On each side of a welding cell's hood, one bar closes the roof between the front and rear top members. Those members are 30 mm square with a 6.2 mm slot along the inner side, and they face each other 910 mm apart. Each offers an M6 button-head screw, its head caught in the slot, that reaches 13.5 mm into the bar's end on its centre line.

A 30 mm square post stands under mid-length, with an M6 thread up its middle. It is screwed down from above once the roof is on. Side panes come up from below, in front of and behind that post, and a roof pane comes from the inner side. All are 5 mm thick, need 6.5 mm of cover and grow with heat. The design has to suit left and right alike, 24 a year.

Left and right can be one part if the section is the same on all four sides, and 30 x 30 slotted profile is. It also brings the grooves for the panes: 6.2 mm wide and 9 deep, so a pane that stands 6.5 in has 2.5 mm left to grow. I use 6063-T6, sawn square to 910 mm.

The profile has a 5 mm bore along its core, which is the tapping size for M6. So each end is simply tapped, 18 mm deep for a screw that reaches 13.5, and no bracket is needed at the corners.

The only other feature is a hole at mid-length for the post's screw, counterbored 10 mm from the top. There the head rests on the core below the slot's floor and stays 4 mm under the surface. After sawing, tapping and counterboring the bar is anodised.

The part in CadQuery (millimetres):

```python
"""Side head rail."""

import cadquery as cq

BOTH = (-1, 1)
CLEAR = {3: 3.4, 4: 4.5, 5: 5.5, 6: 6.6, 8: 9, 10: 11}
SINK = {3: 6.5, 4: 7.8, 5: 9.5, 6: 11, 8: 14, 10: 18}
DEPTH = 970
PROFILE, PROFILE_CORNER, PROFILE_BORE = 30, 2, 5
SLOT, SLOT_LIP, SLOT_WIDE, SLOT_DEEP, SLOT_FLOOR = 6.2, 2.5, 15, 9, 7
HOOD_SPAN = DEPTH - 2 * PROFILE
HOOD_SINK = 10
EDGE = PROFILE / 2


def profile(length, tapped_ends=False):
    """A length of hood profile along X, centred."""
    run = (SLOT_WIDE - SLOT_FLOOR) / 2
    side = [(EDGE, SLOT / 2), (EDGE - SLOT_LIP, SLOT / 2), (EDGE - SLOT_LIP, SLOT_WIDE / 2),
            (EDGE - SLOT_DEEP + run, SLOT_WIDE / 2), (EDGE - SLOT_DEEP, SLOT_FLOOR / 2)]
    body = (
        cq.Workplane("YZ")
        .rect(PROFILE, PROFILE)
        .extrude(length / 2, both=True)
        .edges("|X")
        .fillet(PROFILE_CORNER)
    )
    slot = (
        cq.Workplane("YZ")
        .polyline(side + [(x, -y) for x, y in reversed(side)])
        .close()
        .extrude(length / 2, both=True)
    )
    for i in range(4):
        body = body.cut(slot.rotate((0, 0, 0), (1, 0, 0), 90 * i))
    body = body.cut(cq.Workplane("YZ").circle(PROFILE_BORE / 2).extrude(length / 2, both=True))
    if tapped_ends:
        for s in BOTH:
            end = cq.Workplane("YZ", origin=(s * length / 2, 0, 0))
            body = body.cut(end.circle(6 / 2).extrude(-s * 18))
    return body


rail = (
    profile(HOOD_SPAN, tapped_ends=True)
    .copyWorkplane(cq.Workplane("XY", origin=(0, 0, EDGE)))
    .pushPoints([(0, 0)])
    .cboreHole(CLEAR[6], SINK[6], HOOD_SINK)
)

result = rail
```
